A clear guard keeps fingers away from a moving needle and is taken off often for cleaning. Two of these, one on each side of the instrument's tower, locate its upper end.

Measured outward from the tower's enamelled wall:
- The wall is 2 mm thick with an M4 nut fixed behind it; thread is available from 1 to 4 mm below the surface.
- The guard's inner face lies at 4 mm.
- The guard's hole slips over a 7 mm journal, at least 2.5 mm long.
- The user must find the hole without looking closely.
- Loads are the guard's weight and a hand's touch.
- It must be tightened from outside, and resist solvents and wiping.

400 a year are needed.

The guard is put on and taken off often, so its journal should neither wear through a coating nor rust. Stainless 303 turns well and needs no finish.

An 11.5 mm collar, 4 mm thick, seats on the wall and sets the guard's distance. Behind it a 6 mm M4 stub passes right through the nut; a relief next to the collar lets the collar seat fully.

In front, the 7 mm journal runs parallel for 3 mm, then tapers within 1 mm to a 4 mm tip, 4 mm long. The tip enters the 7 mm hole with 1.5 mm of room all round and guides the guard home.

The collar is round and has no flats, so a 2 mm hexagon socket in the tip drives the stud. At its corners it leaves about 0.8 mm of wall, enough for a small screw tightened by hand.

The part in build123d (millimetres):

```python
"""Guard stud."""

import math
from build123d import *

UP = (0, 0, 1)
FRONT = (1, 0, 0)
RIGHT = (0, 1, 0)
UNDER = (Align.CENTER, Align.CENTER, Align.MAX)


def at(x, y, z, way=UP):
    """A place on a face, whose own z points out of that face."""
    return Location(Plane((x, y, z), x_dir=RIGHT if way[0] else FRONT, z_dir=way))


PITCH = {3: 0.5, 4: 0.7, 5: 0.8, 6: 1, 8: 1.25, 10: 1.5}  # ISO 261 coarse
LEAD_IN = 0.5
GAP = 0.3
SOCKET_PILOT, CHIP_ROOM = 0.1, 1.5  # the hole before a hexagon socket is broached: over the flats, and under its floor
GUARD_D = 11.5
GUARD_T = 4
GUARD_NECK = (7, 4)
GUARD_TIP = (4, 4)
GUARD_STUB = 6
GUARD_KEY = 2


def holes(places, d, depth):
    with Locations(*places):
        Cylinder(d / 2, depth, align=UNDER, mode=Mode.SUBTRACT)


def hexagon(flats, z, height, mode=Mode.ADD):
    with BuildSketch(Plane.XY.offset(z)) as outline:
        RegularPolygon(flats / 2, 6, major_radius=False)
    extrude(outline.sketch, height, mode=mode)


def key_socket(flats, z, way):
    """A hexagon socket as deep as it is wide, in an end face."""
    holes([at(0, 0, z, way)], flats + SOCKET_PILOT, flats + CHIP_ROOM)
    hexagon(flats, z, -way[2] * flats, Mode.SUBTRACT)


def turned(profile, mode=Mode.ADD):
    """A round body about z from its half section, as (diameter, z)."""
    with BuildSketch(Plane.XZ) as section:
        Polygon(*[(d / 2, z) for d, z in profile], align=None)
    revolve(section.sketch, Axis.Z, mode=mode)


def stub_profile(m, pitch, shoulder, tip):
    """A thread from its tip back to a shoulder, with chamfer and relief."""
    way, root, relief = math.copysign(1, shoulder - tip), m - 1.5 * pitch, max(2 * pitch, 1.5)
    return [(root, tip), (m, tip + way * 0.75 * pitch), (m, shoulder - way * relief), (root, shoulder - way * relief), (root, shoulder)]


neck, tip = GUARD_T + GUARD_NECK[1], GUARD_T + GUARD_NECK[1] + GUARD_TIP[1]
with BuildPart() as stud:
    turned([(0, -GUARD_STUB), *stub_profile(4, PITCH[4], 0, -GUARD_STUB), (GUARD_D, 0), (GUARD_D, GUARD_T - LEAD_IN), (GUARD_D - 2 * LEAD_IN, GUARD_T), (GUARD_NECK[0], GUARD_T),
            (GUARD_NECK[0], neck - 1), (GUARD_TIP[0], neck), (GUARD_TIP[0], tip - GAP), (GUARD_TIP[0] - 2 * GAP, tip), (0, tip)])
    key_socket(GUARD_KEY, tip, UP)

result = stud.part
```
